When our 1.7 kg desk robot falls, its lower legs take knocks. They need a guard that shields both sides of the leg and its front just below the knee. One design fits both legs.

Datum: knee axis and the leg's middle plane.
- Mounting: three posts a side, 5.2 mm across, bored 1.6 mm, ending 23.2 mm from the middle plane. They stand 37.2 mm below the knee, 9.3 mm fore and aft, and 25.3 mm below it in the middle.
- The thigh is 34.8 mm wide. With the leg straight, its front reaches 13.3 mm below the knee and 37 mm ahead of it. The knee folds by 110°, the thigh going rearward over the shin.
- The ankle axis is 51.5 mm below the knee. Its yoke, 38.3 mm wide over the screw heads, swings 55° fore and aft, together with a bracket round it that is 41.8 mm wide.
- A bracket 40.5 mm wide lies 10 to 22 mm below the knee.
- The shin's front is 15.5 mm ahead of the datum.
- It must come off for service without opening the leg.
- Needed: 10,000 a year.

A knock can land on the front, while the posts are at the sides. So two side plates and a front band are moulded as one piece, and the band carries a blow into all six posts. PC-ABS takes knocks better than plain ABS. The walls are 2 mm.

The band is about 17 mm high and its face is 26 mm ahead of the knee axis, well clear of the shin. Above it the front is open over 39 mm, so the folding thigh passes with 2 mm a side. Below it the opening widens to 43 mm for the ankle's yoke and the bracket round it, which passes with 0.7 mm a side.

Inside each plate, rails 6 mm wide bear on the posts. They leave about 1.5 mm of plastic under the screw heads, which sit in 4.4 mm recesses. The plates lean inward toward the front, so the front heads stand out by 1.1 mm and the middle ones by 0.3 mm. The three screws a side form a triangle, so a plate can't rock, and they are driven from outside.

The piece is open at the rear and leaves the mould fore and aft. The screw holes run across that pull, so each side needs a side core.

A knock can start a crack in a sharp inside corner. So the corners between the walls and those of the front openings have a radius of 1 mm, half the wall, and the feet of the rails 0.5 mm.

The part in CadQuery (millimetres):

```python
"""Shin armour. Two side plates and the band below the knee, in one piece."""

import math
import cadquery as cq

WALL = 2
DRAFT = 2.5  # degrees, on the walls
PIN_DRAFT = 0.6  # degrees, on the rails and the front openings
CORNER_R, ROOT_R = WALL / 2, 0.5  # inside corners and those of the openings, and the feet of the rails: a knock would crack sharp ones
HEAD_ROOM = 4.4
CLEAR_D = 2.4
ARMOUR_RIM, ARMOUR_Y, ARMOUR_BAND = [(23.3, 18.2), (26.6, 9.5), (26.6, -60), (23.8, -76.5)], 13, 17
ARMOUR_CORNERS = [(24.6, -13, 4), (24.8, -13, -52), (24, -16.5, -14), (24, -16.5, -44), (12, -26, -20.3), (12.6, -26, -38)]
ARMOUR_UPPER = [(19.5, 25), (19.5, -16.5), (11.5, -20.6)]
ARMOUR_LOWER = [(12.2, -37.7), (21.6, -45.3), (21.6, -85)]
ARMOUR_TRIMS = [[(15, 4), (3, 20), (15, 20)], [(15, -52), (15, -80), (0, -80)]]  # (y, z)
ARMOUR_SCREWS = [(-9.3, -37.2), (9.3, -37.2), (0, -25.3)]
ARMOUR_SEAT = 24.7
ARMOUR_RAIL, ARMOUR_RAIL_W = 23.2, 6  # the posts bear on rails inside the side plates


def both(half):
    """A symmetric outline, or set of corners, from its +X half."""
    return [*half, *((-x, *rest) for x, *rest in reversed(half))]


def sides(points):
    return list(zip(points, [*points[1:], points[0]]))


def lean(height, angle=DRAFT):
    return abs(height) * math.tan(math.radians(angle))


def inset(outline, by):
    """The outline with its sides moved inward."""
    turn = math.copysign(1, sum(a[0] * b[1] - a[1] * b[0] for a, b in sides(outline)))
    lines = []
    for a, b in sides(outline):
        nu, nv = turn * (a[1] - b[1]) / math.dist(a, b), turn * (b[0] - a[0]) / math.dist(a, b)
        lines.append((nu, nv, nu * a[0] + nv * a[1] + by))
    return [((c * e - f * b) / (a * e - d * b), (a * f - d * c) / (a * e - d * b)) for (a, b, c), (d, e, f) in zip([lines[-1], *lines], lines)]


def hull_planes(corners):
    """Outward normal and a point for each face of the convex hull."""
    planes = {}
    for i, a in enumerate(corners):
        for j, b in enumerate(corners[:i]):
            for c in corners[:j]:
                n = (b - a).cross(c - a)
                if n.Length < 1e-6:
                    continue
                n = n.normalized()
                gaps = [(p - a).dot(n) for p in corners]
                if max(gaps) < 1e-6 or min(gaps) > -1e-6:
                    on = frozenset(k for k, gap in enumerate(gaps) if abs(gap) < 1e-6)
                    planes[on] = (n if max(gaps) < 1e-6 else n * -1, a)
    return list(planes.values())


def facets(corners, wall=0, mouth=None):
    """The convex body over these corners. With wall: the room in it, which runs out through the face that looks toward mouth."""
    planes = [
        (n, at + n * (1 if mouth and n.dot(cq.Vector(mouth)) > 0.999 else -wall))
        for n, at in hull_planes([cq.Vector(*corner) for corner in corners])
    ]
    faces = []
    for n, at in planes:
        plane = cq.Plane(at, normal=n)
        polygon = [plane.toWorldCoords(p) for p in ((-200, -200), (200, -200), (200, 200), (-200, 200))]
        for m, on in planes:
            gaps = [(p - on).dot(m) for p in polygon]
            if polygon and max(gaps) > 1e-7:
                kept = []
                for (p, q), (a, b) in zip(sides(polygon), sides(gaps)):
                    if a <= 0:
                        kept.append(p)
                    if a * b < 0:
                        kept.append(p + (q - p) * (a / (a - b)))
                polygon = kept
        polygon = [p for p, q in sides(polygon) if (p - q).Length > 1e-5] if polygon else []
        if len(polygon) > 2:
            faces.append(cq.Face.makeFromWires(cq.Wire.makePolygon(polygon, close=True)))
    return cq.Solid.makeSolid(cq.Shell.makeShell(faces))


def rounded(core, radius=CORNER_R):
    """A room with that radius in its corners, grown from a core that is smaller by the radius all round."""
    skins = core.shell([], radius).Shells()
    return cq.Solid.makeSolid(max(skins, key=lambda skin: skin.Area()))


def armour_body(wall=0):
    """Its rim, a drafted band beside the seam, and the facets beyond."""
    rim = both(ARMOUR_RIM)
    corners = [(x, ARMOUR_Y, z) for x, z in rim]
    corners += [(x, ARMOUR_Y - ARMOUR_BAND, z) for x, z in inset(rim, lean(ARMOUR_BAND))]
    return facets(corners + both(ARMOUR_CORNERS), wall, (0, 1, 0) if wall else None)


def rail_block(x, z, width, height, start):
    """A drafted block along Y, true to size at the seam."""
    grow = 2 * lean(ARMOUR_Y - start, PIN_DRAFT)
    return (
        cq.Workplane("ZX", origin=(x, start, z))
        .rect(height + grow, width + grow)
        .extrude(ARMOUR_Y + 3 - start, taper=PIN_DRAFT)
    )


def armour_room():
    """Rounded in its corners and at the feet of the rails."""
    levels = sorted({z for _, z in ARMOUR_SCREWS})
    beside = cq.Workplane(obj=armour_body(WALL + ROOT_R - 0.02))
    for z in levels:
        beside = beside.cut(rail_block(0, z, 80, ARMOUR_RAIL_W + 2 * ROOT_R, -30))
    gaps = [rounded(gap, ROOT_R) for gap in beside.solids().vals()]  # beside the rails; 0.02 into the plates, so that they shape the rails alone

    room = cq.Workplane(obj=rounded(armour_body(WALL + CORNER_R)))
    for z in levels:
        for side in (1, -1):
            rail = rail_block(side * (ARMOUR_RAIL + 3), z, 6, ARMOUR_RAIL_W + 4 * ROOT_R, -20)
            for gap in gaps:
                rail = rail.cut(gap)
            room = room.cut(rail)
    return room


def armour_window(window):
    """A front opening, true to size at y = -13."""
    start = ARMOUR_Y + 1
    return (
        cq.Workplane("XZ", origin=(0, start, 0))
        .polyline(inset(both(window), -lean(start + 13, PIN_DRAFT)))
        .close()
        .extrude(start + 30, taper=PIN_DRAFT)
        .edges("not #Y")
        .fillet(CORNER_R)
    )


part = cq.Workplane(obj=armour_body()).cut(armour_room())

for window in (ARMOUR_UPPER, ARMOUR_LOWER):
    part = part.cut(armour_window(window))

for trim in ARMOUR_TRIMS:
    part = part.cut(cq.Workplane("YZ").polyline(trim).close().extrude(30, both=True))

for side in (1, -1):
    for start, d in ((ARMOUR_SEAT, HEAD_ROOM), (ARMOUR_RAIL - 1.5, CLEAR_D)):
        part = part.cut(
            cq.Workplane("YZ", origin=(side * start, 0, 0))
            .pushPoints(ARMOUR_SCREWS)
            .circle(d / 2)
            .extrude(side * (30 - start))
        )

result = part
```
